The floor, sides and top margins of a 135 kg home battery's body, 258.5 mm deep, must hide, with fittings 4.8 mm proud, behind a 480 × 820 mm front with R24 corners. From its front edge, underside and centreline it meets castors at ±145, 43.5 and 226.5 back (M6 at 60 × 48, threaded in stiffeners above); two 130 × 80 handle dishes a side, 133.5 back, 160 and 560 up (M6 at 152 × 80, 650 N into inner ribs); the front's M4 screws, 22 back, 60, 290, 520 and 750 up, and 4 mm pins, 16 back, 771 up; a 19 mm button, right, 111 back, 700 up; a lid with a 378 mm lip and M4 screws at ±202, 30.5, 106.5 and 182.5 back; and a back that steps in to 203.5 above 688. Heat leaves 745 up, indoors at IP20; 2,000 a year.

The body has to stay out of sight behind the front and leave the heavy loads to stiffeners and ribs, so 1.5 mm DC01 sheet is enough. It is laser cut, folded and powder coated; 2,000 a year needs no press tool. A press brake can't make the second floor bend: the sides are longer than the floor, and the first one would strike the ram 665 mm above the die. The strip is folded round a bar of about 34 mm instead, held at one end so that the part slides off the other.

One strip makes the floor, the sides and two 45 mm returns at the top. At 470 × 810 mm it lies 5 mm inside the front all round, which covers the 4.8 mm of fittings. The bends are 19 mm outside, so they follow the R24 corners at the same distance. The returns hold the lid's clinch nuts and leave a 380 mm opening for its 378 mm lip.

Castor and handle holes are 7 mm for M6, because the threads lie in the pieces behind. The dish openings, 131 × 81 mm, leave 0.5 mm all round. Twelve slots of 3 × 40 mm in each side let warm air out, and are too narrow for a finger.

The part in build123d (millimetres):

```python
"""Shell, upright. The origin lies on the centreline, 128.5 behind the front edge and 405 above the underside; y points back.

MID_Z, STEP_Z, HANDLE_Z, PANEL_Z and BUTTON_Z count from the ground, 70 below the underside.
"""

from build123d import *

WIDTH, HEIGHT, CORNER = 480, 820, 24
DEPTH = 260
SHEET = 1.5
CLEAR = {3: 3.4, 4: 4.5, 6: 6.6, 8: 9}  # clearance hole by thread
COVER_HOLE = 5  # for M4 screws whose threads lie across bends and welds
CLINCH = {4: (5.4, 7.9, 2), 6: (8.7, 11, 4)}  # clinch nut: hole, body, height
CASTOR_H = 70
CASTOR_HX = 60
CASTOR_HY = 48
CASTOR_X = 145
CASTOR_Y = (-85, 98)
INSET = 5  # keeps body and screw heads behind the front's outline
BODY_W, BODY_H, BODY_R = WIDTH - 2 * INSET, HEIGHT - 2 * INSET, CORNER - INSET
MID_Z = CASTOR_H + BODY_H / 2
FRONT_Y, BACK_Y, SIDE_X = SHEET - DEPTH / 2, DEPTH / 2, BODY_W / 2
STEP_Y, STEP_Z = 75, 758  # the step in the back that takes the cables
OPENING_X = 190
LID_SCREWS = [(x, y) for x in (-202, 202) for y in (-98, -22, 54)]
HOOK_PIN = (4, 8)
HOOK_AT = (16, 366)
COVER_SCREW_Y, COVER_SCREW_Z = FRONT_Y + 22, (-345, -115, 115, 345)
HANDLE_DISH = (130, 80)
HANDLE_HOLES = (152, 80)
HANDLE_Y, HANDLE_MID, HANDLE_PITCH = 5, 430, 400
HANDLE_Z = (HANDLE_MID - HANDLE_PITCH / 2, HANDLE_MID + HANDLE_PITCH / 2)
VENT_L, VENT_W, VENT_PITCH = 40, 3, 9
BLOCK_Y = (-60, 25)
SINK_Y = sum(BLOCK_Y) / 2
PANEL_Z = 815
BUTTON_Z = 770
BUTTON_D = 19
SIDES = (-1, 1)


def folded(points, t, r=None):
    """Section of a folded sheet: the metal lies left of the line through the points; r is the inside radius."""
    corners = [Vector(p) for p in points]
    with BuildSketch() as section:
        with BuildLine():
            Polyline(corners)
            offset(amount=t, side=Side.LEFT, kind=Kind.INTERSECTION)
        make_face()
        for a, b, c in zip(corners, corners[1:], corners[2:]):
            outside = (b - a).cross(c - b).Z > 0
            near, far = section.vertices().sort_by_distance(b)[:2]
            for vertex, more in ((near, outside), (far, not outside)):
                fillet(section.vertices().sort_by_distance(vertex)[0], (r or t) + t * more)
    return section.sketch


def sideways(side, x, y, z):
    return Location((x, y, z), (0, 90 * side, 0))


x, z = SIDE_X, BODY_H / 2
with BuildPart() as shell:
    with BuildSketch(Plane.XZ.offset(-BACK_Y)):
        add(folded([(-OPENING_X, z), (-x, z), (-x, -z), (x, -z), (x, z), (OPENING_X, z)], SHEET, BODY_R - SHEET))
    extrude(amount=BACK_Y - FRONT_Y)
    with BuildSketch(Plane.YZ):
        with Locations((STEP_Y, STEP_Z - MID_Z)):
            RectangleRounded(DEPTH, DEPTH, SHEET, align=Align.MIN)
        with Locations([(HANDLE_Y, height - MID_Z) for height in HANDLE_Z]):
            RectangleRounded(HANDLE_DISH[0] + 1, HANDLE_DISH[1] + 1, 8)
            with GridLocations(*HANDLE_HOLES, 2, 2):
                Circle(CLEAR[6] / 2 + 0.2)
        with Locations((SINK_Y, PANEL_Z - MID_Z)), GridLocations(VENT_PITCH, 0, 12, 1):  # air and vent gas leave here
            SlotOverall(VENT_L, VENT_W, rotation=90)
        with Locations([(COVER_SCREW_Y, height) for height in COVER_SCREW_Z]):
            Circle(COVER_HOLE / 2)
    extrude(amount=BODY_W, both=True, mode=Mode.SUBTRACT)
    with Locations([sideways(side, side * x, FRONT_Y + HOOK_AT[0], HOOK_AT[1]) for side in SIDES]):
        Hole(HOOK_PIN[0] / 2, SHEET)
    with Locations(sideways(1, x, SINK_Y, BUTTON_Z - MID_Z)):
        Hole(BUTTON_D / 2 + 0.1, SHEET)
    with Locations(Plane.XY.offset(z)), Locations(LID_SCREWS):
        Hole(CLINCH[4][0] / 2, SHEET)
    with Locations([(side * CASTOR_X, y, -z) for side in SIDES for y in CASTOR_Y]), GridLocations(CASTOR_HX, CASTOR_HY, 2, 2):
        Hole(CLEAR[6] / 2 + 0.2, SHEET)

result = shell.part
```
